The base carries a robot arm on its pedestal. Heights count from its underside, x forward from the turning axis.

Below lies a 14 mm plate with four 18 mm holes on a 300 mm square and two 12 mm dowels at x 112, y ±156. A greased reducer stands at height 112, with a 175 mm pilot and nine M12 on a 138 mm circle; its old grease must get out. A 56 mm cable tube passes through the middle, its flange at height 90 with four M5 on 72 mm. Above, a 348 mm disc turns, its underside at height 190 at the rim and falling to 186.5 at radius 138. Its lug, at radius 184 to 216 and from height 172 up, is stopped by a 22 mm pin at x -200. Behind, a 202 by 156 mm connector plate is centred at x -303, height 83, and leans 24° forward; six M5 hold it, at the corners of 188 by 140 mm and midway along the long sides. From below, a cable clamp's M6 stud goes into the deck at x -115, y 25, and an earth lug's M6 screw at x -51, y 0. Peak torque is 2,000 N m, tilting moment 4,000. Dusty halls; 400 a year.

Torque and tilt go from a ring of screws to four far corners, so the body is a drum on a square foot, with buttresses at front and sides. It is sand cast in ductile iron, sole up, round one core that also forms the connector box behind.

The drum's wall is about 10 mm and its top ends at 186, which leaves 2.8 mm under the disc at the wall's inner edge, and more further out. Inside, a deck 22 mm thick carries the reducer. Nine M12 at 55 kN hold 9 × 55 kN × 0.15 × 0.069 m = 5,100 N m by friction, against 2,000.

The stop pin gets a reamed hole 32 mm deep in a thick boss on the box, as the lug pushes with 2,000 / 0.2 = 10 kN at peak torque. A run-in at full speed hits harder and bends the pin, which must then be renewed. Old grease leaves by a 12 mm hole drilled along a rib of the deck, closed by an M16 plug. A gutter round the reducer drains water through an 8 mm hole.

Apart from holes and a notch in the foot's front edge, only the sole, deck, pilot, bore, O-ring recesses, pads and box face are machined.

The model, in FreeCAD:

```python
"""Base."""

import math

import FreeCAD as App
import Part
from FreeCAD import Vector

UP, DOWN, FRONT, REAR, LEFT, RIGHT = (0, 0, 1), (0, 0, -1), (1, 0, 0), (-1, 0, 0), (0, 1, 0), (0, -1, 0)
STOCK = 3  # on the machined faces of castings
DRAFT = 1.5
PITCH = {3: 0.5, 4: 0.7, 5: 0.8, 6: 1, 8: 1.25, 10: 1.5, 12: 1.75, 14: 1, 16: 2, 36: 1.5}  # 14 and 36 are the fine threads of fittings
TAP_DRILL = {3: 2.5, 4: 3.3, 5: 4.2, 6: 5, 8: 6.8, 10: 8.5, 12: 10.2, 14: 13, 16: 14, 36: 34.5}
CLEAR = {3: 3.4, 4: 4.5, 5: 5.5, 6: 6.6, 8: 9, 10: 11, 12: 13.5, 16: 18}
SINK = {3: 6.5, 4: 8, 5: 9.5, 6: 11, 8: 15, 10: 18, 16: 34}
DRILL_POINT = 0.3  # height of a 118 degree point, in diameters
SQUEEZED = 0.8  # height that is left to an O-ring or a rubber disc


def plane(origin, x_dir, z_dir):
    x, z = Vector(*x_dir), Vector(*z_dir)
    return App.Placement(Vector(*origin), App.Rotation(x, z.cross(x), z, "ZXY"))


def facing(way, at=(0, 0, 0)):
    """A face through at that looks along way."""
    return plane(at, FRONT, way)


def raised(on, height):
    return on * App.Placement(Vector(0, 0, height), App.Rotation())


def polar(r, angle):
    return r * math.cos(math.radians(angle)), r * math.sin(math.radians(angle))


def ring_of(count, circle, start=0):
    return [polar(circle / 2, start + 360 * k / count) for k in range(count)]


def four(x, y):
    return [(x, y), (-x, y), (-x, -y), (x, -y)]


def corners(points):
    """The circles that round the corners (x, y, radius) of an anticlockwise convex polygon."""
    circles = []
    for k, (x, y, r) in enumerate(points):
        corner = Vector(x, y, 0)
        a, b = ((Vector(p[0], p[1], 0) - corner).normalize() for p in (points[k - 1], points[(k + 1) % len(points)]))
        centre = corner + (a + b).normalize() * (r / math.sin(a.getAngle(b) / 2))
        circles.append((centre.x, centre.y, r))
    return circles


def rounded_box(w, h, r, x=0, y=0):
    return [(x + u, y + v, r) for u, v in four(w / 2 - r, h / 2 - r)]


def wrap(circles, z=0, inset=0):
    """The outline at height z of a band laid anticlockwise round the circles (x, y, radius)."""
    rounds = [(Vector(x, y, z), r - inset) for x, y, r in circles]
    ways = [math.atan2((q - p).y, (q - p).x) - math.acos((r - s) / (q - p).Length) for (p, r), (q, s) in zip(rounds, rounds[1:] + rounds[:1])]
    edges = []
    for k, (centre, r) in enumerate(rounds):
        sweep = (ways[k] - ways[k - 1]) % math.tau
        arc = [centre + Vector(math.cos(ways[k - 1] + sweep * t), math.sin(ways[k - 1] + sweep * t), 0) * r for t in (0, 0.5, 1)]
        following, s = rounds[(k + 1) % len(rounds)]
        end = following + Vector(math.cos(ways[k]), math.sin(ways[k]), 0) * s
        edges += [Part.Arc(*arc).toShape(), Part.LineSegment(arc[2], end).toShape()]
    return Part.Wire(edges)


def turned(profile, on=App.Placement()):
    """Revolves the outline (radius, height) about the normal of on."""
    points = [Vector(r, 0, z) for r, z in profile]
    solid = Part.Face(Part.makePolygon(points + points[:1])).revolve(Vector(0, 0, 0), Vector(0, 0, 1), 360)
    return solid.transformed(on.toMatrix())


def rod(d, start, end, on=App.Placement(), taper=0):
    """A cylinder from height start to end; with taper it narrows toward end."""
    return turned([(0, start), (d / 2, start), (d / 2 - abs(end - start) * math.tan(math.radians(taper)), end), (0, end)], on)


def prism(circles, start, end, on=App.Placement(), taper=0):
    """Extrudes the outline round the circles from height start to end; with taper it narrows toward end."""
    if taper:
        inset = abs(end - start) * math.tan(math.radians(taper))
        solid = Part.makeLoft([wrap(circles, start), wrap(circles, end, inset)], True, True)
    else:
        solid = Part.Face(wrap(circles, start)).extrude(Vector(0, 0, end - start))
    return solid.transformed(on.toMatrix())


def holes(on, spots, d, depth, kind="plain", through=True, sink=(), above=0):
    """Holes that go depth below the face on: "plain", "reamed" or "tapped".

    sink is a counterbore above the face: diameter, height; above is rough metal above the face.
    """
    drill = TAP_DRILL[d] if kind == "tapped" else d - (0.2 if d < 13 else 0.5) if kind == "reamed" else d
    drilled = depth + (2.5 * PITCH[d] if kind == "tapped" and not through else 0)  # depth of the drill's full diameter
    r, tip = d / 2, drill / 2
    top = [(0, sink[1]), (sink[0] / 2, sink[1]), (sink[0] / 2, 0), (r, 0)] if sink else [(0, above), (r, above)]
    end = [(0, -depth)] if through else [(tip, -depth), (tip, -drilled), (0, -drilled - DRILL_POINT * drill)]
    outline = list(dict.fromkeys([*top, (r, -depth), *end]))
    return [turned(outline, on * App.Placement(Vector(x, y, 0), App.Rotation())) for x, y in spots]


def screw_threads(on, spots, d, length, grip):
    """Tapped holes in the face on for ISO 4762 screws that pass through grip before they meet their thread."""
    return holes(on, spots, d, math.ceil(length - grip + 1.5 * PITCH[d]), "tapped", False)


def zero_hole(way, at):
    """Each axis has one on either side of its joint; it stands at zero when a gauge with two pins slips into both"""
    return holes(facing(way, at), [(0, 0)], 4, 6, "reamed", False, above=1.5)


def seal_recess(on, bore, cord):
    """The recess in the face on for an O-ring, squeezed by the flange that closes it."""
    return rod(bore + 2 * cord + 0.8, 0, SQUEEZED * cord, raised(on, -SQUEEZED * cord))


J1_OUTPUT_D = 175
EARTH_LUG = (16, 3, 1)  # end and height of its barrel, thickness
FOOT_BOLTS, FOOT_T = four(150, 150), 22
FOOT_DOWELS = [(112, 156), (112, -156)]
BASE_PARTING = 8
FOOT_CORNER, FOOT_MID = 177, 193
FOOT_RELIEF, FOOT_NOTCH = (181, 150, 4), (186, 10)  # under the front and the sides: from the axis, long, high; in the front edge: from the axis, wide
DRUM_D, DRUM_H, DRUM_WALL = 350, 186, 10
BOX_W, BOX_TOP, BOX_WALL, BOX_LEAN = 212, 158, 8, 24
BOX_FACE = plane((-303, 0, 83), LEFT, (-math.cos(math.radians(BOX_LEAN)), 0, math.sin(math.radians(BOX_LEAN))))  # its y runs down the slope
BOX_OPENING = (172, 124)
DECK_UNDER, GUTTER_Z, DECK_TOP = 90, 106, 112
STOP_X = -200
STOP_Z = 162
STOP_D = 22
STOP_SHANK = 32
J1_TUBE_D = 56
J1_TUBE_FLANGE = (84, 5)
OUTLET_ANGLE, OUTLET_R, OUTLET_D, OUTLET_RIB, OUTLET_PLUG = 100, 35, 12, 25, 16
OUTLET_LINE = plane((0, 0, (DECK_UNDER + DECK_TOP) / 2), UP, (*polar(1, OUTLET_ANGLE), 0))  # heights on it are radii
BASE_EARTH = plane((-51, 0, DECK_UNDER), REAR, DOWN)
CLAMP_AT = (-115, 25, 94)
BOX_PLATE_T = 5
J1_ZERO_X = -16


def box_end(beyond):
    """All that lies further out than beyond from the sloping end of the connector box."""
    return Part.makeBox(400, 400, 200, Vector(-200, -200, 0)).transformed(raised(BOX_FACE, beyond).toMatrix())


def base_skin():
    foot = corners([p for a in range(0, 360, 90) for p in ((*polar(FOOT_MID, a), 900), (*polar(FOOT_CORNER * math.sqrt(2), a + 45), 28))])

    box = prism(rounded_box(300, BOX_W, 12, -250), BASE_PARTING, BOX_TOP, taper=DRAFT)
    box = box.makeFillet(5, [e for e in box.Edges if e.CenterOfMass.z > BOX_TOP - 0.01])
    box = box.cut(box_end(STOCK))

    # the seam of the cone is turned to the rear, away from the buttress
    buttress = rod(378, FOOT_T - 4, 168, taper=3.5).rotated(Vector(0, 0, 0), Vector(0, 0, 1), 180)
    buttress = buttress.common(prism(rounded_box(200, 226, 14, 200), FOOT_T - 4, 168, taper=3))
    buttress = buttress.makeFillet(6, [e for e in buttress.Edges if e.CenterOfMass.x > 125 and e.CenterOfMass.z > FOOT_T])

    skin = prism(foot, BASE_PARTING, FOOT_T + 2, taper=3)
    skin = skin.makeFillet(3, [e for e in skin.Edges if e.CenterOfMass.z > FOOT_T + 2 - 0.01])
    skin = skin.fuse(prism(foot, BASE_PARTING, -STOCK, taper=3))
    for angle in (0, 90, 270):
        relief = prism(rounded_box(30, FOOT_RELIEF[1], 4, FOOT_RELIEF[0] + 15), -STOCK - 1, FOOT_RELIEF[2], taper=3)
        skin = skin.cut(relief.rotated(Vector(0, 0, 0), Vector(0, 0, 1), angle))
    drum = rod(DRUM_D + 2, FOOT_T - 4, DRUM_H, taper=1.2)
    skirts = Part.makeLoft([wrap(rounded_box(166, 370, 5), FOOT_T - 4), wrap(rounded_box(156, 296, 5), 128)], True)  # side skirts
    stop_boss = rod(44, BOX_TOP - 2, STOP_Z + STOCK, facing(UP, (STOP_X, 0, 0)), taper=8)
    for piece in (drum, skirts, buttress, box, stop_boss):
        skin = skin.fuse(piece)
    return skin.removeSplitter()


def base_room():
    inside = DRUM_D / 2 - DRUM_WALL

    box = prism(rounded_box(BOX_W - 2 * BOX_WALL - 6, BOX_TOP - BASE_PARTING - 2 * BOX_WALL, 10, 0, (BOX_TOP + BASE_PARTING) / 2), -380, -110, plane((0, 0, 0), LEFT, FRONT))
    box = box.cut(box_end(-14))
    box = box.cut(rod(DRUM_D + 2, DECK_UNDER - 6, DRUM_H))
    box = box.cut(rod(2 * STOP_D + 4, STOP_Z - STOP_SHANK, DRUM_H, facing(UP, (STOP_X + 4, 0, 0))))
    box = box.fuse(prism(rounded_box(*BOX_OPENING, 12), -22, STOCK + 1, BOX_FACE))

    room = turned([(0, -STOCK - 1), (inside, -STOCK - 1), (inside - 2, DECK_UNDER - 6), (inside - 10, DECK_UNDER + 2), (102, DECK_UNDER + 2), (88, DECK_UNDER - STOCK), (J1_TUBE_D / 2 - STOCK, DECK_UNDER - STOCK),
                   (J1_TUBE_D / 2 - STOCK, DECK_TOP + STOCK), (82, DECK_TOP + STOCK), (85, DECK_TOP + 6), (97, DECK_TOP + 6), (108, GUTTER_Z), (inside - 12, GUTTER_Z), (inside - 4, DECK_TOP + 2), (inside - 3, DRUM_H + 1), (0, DRUM_H + 1)])
    # the seam of the rib is turned sideways, into the deck
    sideways = App.Placement(Vector(0, 0, 0), App.Rotation(Vector(0, 0, 1), 90))
    room = room.cut(rod(OUTLET_RIB, OUTLET_R, DRUM_D / 2, OUTLET_LINE * sideways))
    return room.fuse(box).removeSplitter()


BASE_SOLE = prism(rounded_box(390, 390, 50), 0, STOCK, facing(DOWN))
BASE_NOTCH = prism(rounded_box(20, FOOT_NOTCH[1], 4.5), 0, FOOT_T, facing(DOWN, (FOOT_NOTCH[0] + 10, 0, FOOT_T)))
BASE_DECK_UNDER = rod(164, 0, STOCK, facing(DOWN, (0, 0, DECK_UNDER)))
BASE_DECK_RIM = rod(204, 0, 2, facing(UP, (0, 0, DECK_TOP + 4)))
BASE_PILOT = turned([(0, 0), (J1_OUTPUT_D / 2, 0), (J1_OUTPUT_D / 2, 3), (J1_OUTPUT_D / 2 + 1, 4), (0, 4)], facing(UP, (0, 0, DECK_TOP)))  # with a lead-in chamfer
BASE_TUBE_BORE = rod(J1_TUBE_D, 0, DECK_TOP + STOCK - DECK_UNDER, facing(DOWN, (0, 0, DECK_TOP + STOCK)))
GUARD_RING, CARRIER_RING = seal_recess(facing(DOWN, (0, 0, DECK_UNDER)), J1_TUBE_D, 2), seal_recess(facing(UP, (0, 0, DECK_TOP)), 80, 3)  # keep the J1 grease in
BASE_STOP_PAD = rod(46, 0, STOCK, facing(UP, (STOP_X, 0, STOP_Z)))
BASE_BOX_FACE = prism(rounded_box(BOX_W + 8, 176, 5), 0, STOCK, BOX_FACE)
BASE_BOLT_HOLES = holes(facing(UP, (0, 0, FOOT_T)), FOOT_BOLTS, CLEAR[16], FOOT_T + STOCK, sink=(SINK[16], 3))
BASE_DOWELS = holes(facing(DOWN), FOOT_DOWELS, 12, FOOT_T + 2, "reamed")
BASE_FIXTURE_HOLES = holes(facing(UP, (0, 0, GUTTER_Z)), ring_of(4, 270, 45), 10, GUTTER_Z - DECK_UNDER - 2, "tapped")  # hold the casting down while it is cut, then plugged
BASE_DRAIN = holes(plane((*polar(DRUM_D / 2, 135), GUTTER_Z + 4.5), UP, (*polar(1, 135), 0)), [(0, 0)], 8, 24)  # lets water out of the gutter round the reducer
BASE_CLAMP_PAD = rod(20, 0, CLAMP_AT[2] - DECK_UNDER, facing(DOWN, CLAMP_AT))
BASE_CLAMP_HOLE = holes(facing(DOWN, CLAMP_AT), [(0, 0)], 6, GUTTER_Z - CLAMP_AT[2], "tapped")
BASE_STOP_HOLE = holes(facing(UP, (STOP_X, 0, STOP_Z)), [(0, 0)], STOP_D, STOP_SHANK, "reamed")
BASE_ZERO = zero_hole(RIGHT, (J1_ZERO_X, -172, DRUM_H - 10))
J1_OUTLET = holes(raised(OUTLET_LINE, DRUM_D / 2 - 1), [(0, 0)], OUTLET_PLUG, OUTLET_PLUG + 4, "tapped", False, above=1)
J1_OUTLET_WAY = holes(raised(OUTLET_LINE, DRUM_D / 2 - 1), [(0, 0)], OUTLET_D, DRUM_D / 2 - OUTLET_R - 3, through=False, above=1)
J1_SUMP = holes(facing(UP, (0, 0, DECK_TOP)), [polar(OUTLET_R, OUTLET_ANGLE)], 8, (DECK_TOP - DECK_UNDER) / 2, through=False)
EARTH_THREAD = screw_threads(BASE_EARTH, [(0, 0)], 6, 10, EARTH_LUG[2])
J1_OUTPUT_SCREWS = holes(facing(DOWN, (0, 0, DECK_UNDER)), ring_of(9, 138), CLEAR[12], DECK_TOP - DECK_UNDER)
J1_TUBE_SCREWS = screw_threads(facing(DOWN, (0, 0, DECK_UNDER)), ring_of(4, 72, 45), 5, 16, J1_TUBE_FLANGE[1])
BOX_SCREWS = screw_threads(BOX_FACE, four(94, 70) + [(0, 70), (0, -70)], 5, 12, BOX_PLATE_T)
BASE_HOLES = [BASE_DRAIN, J1_OUTLET_WAY, J1_OUTLET, J1_SUMP, BASE_CLAMP_HOLE, BASE_STOP_HOLE, BASE_ZERO, EARTH_THREAD, J1_OUTPUT_SCREWS, J1_TUBE_SCREWS, BOX_SCREWS]

base = base_skin().cut(base_room())
for feature in (BASE_SOLE, BASE_NOTCH, BASE_DECK_UNDER, BASE_CLAMP_PAD, BASE_DECK_RIM, BASE_PILOT, BASE_TUBE_BORE, GUARD_RING, CARRIER_RING, BASE_STOP_PAD, BASE_BOX_FACE):
    base = base.cut(feature)
for feature in (BASE_FIXTURE_HOLES, BASE_BOLT_HOLES, BASE_DOWELS, *BASE_HOLES):
    base = base.cut(feature)

result = base.removeSplitter()
Part.show(result)
```
